- Leads dust and air from the floating roller housing of a robot vacuum into its dust bin, which lifts out upward.
- Datum: the centre of the housing's opening, 16 × 76 mm, in a flat 28 mm wide that slopes at 45 degrees.
- The bin's inlet has the same size and lies opposite, in a parallel face 11.0 mm away.
- Between the two, 8 mm from the flat, stands a chassis wall 2 mm thick. The sleeve passes through an opening in it, 87 mm long, which reaches 14 mm down and 18.5 mm up the slope from the datum. At the top the wall bends level, so that the opening's upper edge lies only 4 mm from the plane of the flat.
- The housing moves with the floor. At full lift it comes 3.4 mm closer and slides 6.7 mm up the slope. At full drop it goes 1.4 mm away and slides 2.4 mm down. It also turns: by 6 degrees at full lift, which brings its lower edge nearer the bin, and by 2.2 degrees the other way at full drop.
- Suction inside: up to 2,000 Pa. Grit, hair and some damp.
- The bin must come and go without a catch or a tool.
- Needed: 500,000 a year.

One end can be fixed, but the other must let the bin go. The sleeve is glued to the roller housing by a flange of 23 × 83 mm, 1.2 mm thick, and only leans on the bin.

It stands 11.35 mm tall in an 11.0 mm gap, so the lip is lightly pressed at rest. The wall thins from 1.2 mm at the flange to 0.9 mm at the lip, which lets it fold as the housing rises. The lip flares to 22 × 82 mm outside. It overlaps the bin's inlet by 3 mm all round, and outside air presses the flare onto the bin when the fan runs. The same air pushes the long walls inward about five times as hard. The glued flange holds their foot, but little except the lip's grip on the bin holds out their other edge.

Moulded EPDM stands the damp and the constant flexing. The sleeve widens toward the lip; the mould parts at the flange, and the soft lip strips out.

Three limits remain. At full drop the lip hangs short of the bin, by 0.6 mm at its upper edge and 1.5 mm at its lower. At full lift the slide exceeds the overlap, so the sleeve must shear along with it; that is to be tested. At 2,000 Pa the long walls may be drawn in and drag the lip into the inlet; that is to be tested too, with the lip dusty and damp.

The part in CadQuery (millimetres):

```python
"""Throat."""

import cadquery as cq

THROAT_L = 76.0
THROAT_W = 16.0


def centred(w, h, r):
    return cq.Sketch().rect(w, h).vertices().fillet(r).reset()


THROAT_H, THROAT_WAIST = 11.35, 5.5


def make_throat():
    """A rubber sleeve whose thin flared lip lies on the bin and follows the roller housing's float. The housing's sloping flat is drawn level, as z = 0, with the bin above it."""
    section = lambda grow, z: centred(THROAT_W + 2 * grow, THROAT_L + 2 * grow, 3 + grow).moved(cq.Location(cq.Vector(0, 0, z)))
    throat = cq.Workplane("XY").placeSketch(section(1.2, 0), section(1.3, THROAT_WAIST), section(3, THROAT_H)).loft(ruled=True)
    flange = cq.Workplane("XY").placeSketch(section(3.5, 0)).extrude(1.2)
    opening = cq.Workplane("XY").placeSketch(section(0, 0), section(0.35, THROAT_WAIST), section(2.1, THROAT_H)).loft(ruled=True)
    return throat.union(flange).cut(opening)


result = make_throat()
```
